A camera ball tilts between the two arms of a folded frame. This fixed pivot supports one side and lets the cable in. The other side's bearing already locates the ball sideways.

Distances are in mm outward from the ball's centre:
1. The ball's bearing, 17 bore, lies from 41 to 46.
2. The arm lies from 50 to 53. It has a 19.53 bore in line with the axis, and M3 threads 13 above and below it, entered from outside. The arm's end is rounded to a 17 radius.
3. The fold may put the arm up to 1 out of place, either way.
4. A plastic bush guards the cable at the outer end. It is 10 outside and 8 inside, with a 15 flange.
5. The ball weighs 0.7 kg. A 5 g knock puts about 17 N on this side.

100 are needed each year.

With 17 N to carry, fits and the cable's way decide this part, not strength. It is turned from 6061-T6 bar, so that journal and collar run true to each other, and its 10 mm bore is reamed for the bush.

The journal is 16.95 mm, which lets the bearing slide on it. Its shoulder stands at 47.2 mm, 1.2 outside the bearing, so an arm that leans in by 1 mm still doesn't press on the ball. The journal begins at 39 mm, 2 inside the bearing, and so supports it if the arm leans out.

The collar is 19.5 mm in diameter and fits the arm's bore, which sets the axis. Outside, a flange 34 mm across and 3 thick matches the arm's rounded end. Two 3.4 mm holes take its screws, which only clamp.

The model, in CadQuery:

```python
"""Cable trunnion."""

import cadquery as cq

LEAD_IN = 0.5
CLEAR = {2: 2.4, 3: 3.4, 4: 4.5, 5: 5.5, 6: 6.6, 8: 8.4}
BALL_HALF = 46
JOURNAL = 17.01
JOURNAL_COLLAR = 19.5
GEAR_HUB = 5
GEAR_FACE = 7
GEAR_BOSS = 3
GEAR_L = GEAR_HUB + GEAR_FACE + GEAR_BOSS
TIP_D = 4
TIP_R = 7.9
TIP_Z = 3
YOKE_T = 3
YOKE_X = 50
TRUNNION_FLANGE, TRUNNION_FLANGE_T, TRUNNION_SCREW_R = 34, 3, 13
TRUNNION_END = {"gear": BALL_HALF - 5 - GEAR_L, "cable": BALL_HALF - 7}
TRUNNION_FLOAT = {"gear": 0, "cable": 1.2}  # one bearing locates the ball; the other slides, and takes up the error of the yoke's folds
TRUNNION_JOURNAL, CABLE_BUSH = 16.95, (8, 10, 5.5, 15)  # the rings settle square on the journals


def turned(profile):
    """A body of revolution about z, from its corners (r, z)."""
    return cq.Workplane("XZ").polyline(profile).close().revolve(360, (0, 0, 0), (0, 1, 0))


TIP_SEAT = cq.Plane.named("YZ", origin=(TIP_R, 0, TIP_Z))


def trunnion_profile(kind):
    """Outside of a trunnion, from its inner end."""
    seat, shoulder, flange = TRUNNION_JOURNAL / 2, BALL_HALF + TRUNNION_FLOAT[kind] - TRUNNION_END[kind], YOKE_X + YOKE_T - TRUNNION_END[kind]
    return [(seat - LEAD_IN, 0), (seat, LEAD_IN), (seat, shoulder), (JOURNAL_COLLAR / 2, shoulder), (JOURNAL_COLLAR / 2, flange), (TRUNNION_FLANGE / 2, flange), (TRUNNION_FLANGE / 2, flange + TRUNNION_FLANGE_T)]


kind = "cable"

outside = trunnion_profile(kind)
blank = turned([*outside, (0, outside[-1][1]), (0, 0)])
pin = (
    blank.faces(">Z").workplane(origin=(0, 0, 0))
    .pushPoints([(0, -TRUNNION_SCREW_R), (0, TRUNNION_SCREW_R)])
    .hole(CLEAR[3])
)
if kind == "gear":
    pin = pin.cut(cq.Workplane(TIP_SEAT).circle(TIP_D / 2).extrude(JOURNAL))
else:
    pin = pin.faces(">Z").workplane(origin=(0, 0, 0)).hole(CABLE_BUSH[1])

result = pin
```
